This upper yoke closes the magnetic circuit of a three-phase choke, of which 20,000 are made a year. From the centre of its underside, three legs of 16 x 23 meet it at x = 0 and ±37, through 1.05 spacers; each brings a peak of 0.42 mWb at 60 Hz. A stainless strap 22 wide and 0.6 thick passes over the top and down both ends at x = ±45. The strap's corners must be free to spring down by 0.2 and so press the yoke on the spacers with about 250 N each. A terminal block stands against the front face, held by two 3.5 mm screws that come through from the back at x = ±39.6, 9.75 up.

The yoke is a stack of 0.35 mm grain-oriented sheets, blanked and interlocked in the die, 90 x 19.5 and 23 deep. At that height the flux density is 0.42 mWb / 448 mm² = 0.94 T. Even at the 4 mm screw holes 15.5 of height remains, for 1.2 T at most, so the block needs no bracket of its own.

The top corners are cut back 6 along and 1.5 down. The strap bridges this space and becomes a leaf spring, with 1.5 of room for a 0.2 stroke. The length matters most, since stiffness goes with its cube: at 4 the same stroke would pull over three times as hard, and small errors in setting would swing the force. Holes and chamfers are part of the blanked outline, so they cost no extra step.

The part in OpenSCAD (millimetres):

```openscad
// I stack.

$fn = 96;

CORE_L = 90;
STACK = 23;
YOKE = 19.5;
SHOULDER_L = 6;
SHOULDER_H = 1.5;
PAIR_PITCH = 39.6;
YOKE_HOLE = 4;
MOUNTS = [-PAIR_PITCH, PAIR_PITCH];
MOUNT_Z = YOKE / 2;

module sheet() {
    difference() {
        // room for the strap's shoulders to spring
        polygon([
            [-CORE_L / 2, 0],
            [CORE_L / 2, 0],
            [CORE_L / 2, YOKE - SHOULDER_H],
            [CORE_L / 2 - SHOULDER_L, YOKE],
            [-CORE_L / 2 + SHOULDER_L, YOKE],
            [-CORE_L / 2, YOKE - SHOULDER_H]
        ]);
        for (x = MOUNTS)
            translate([x, MOUNT_Z])
                circle(d = YOKE_HOLE);  // for the screws of the block
    }
}

module stack() {
    rotate([90, 0, 0])
        linear_extrude(height = STACK, center = true)
            sheet();
}

stack();
```
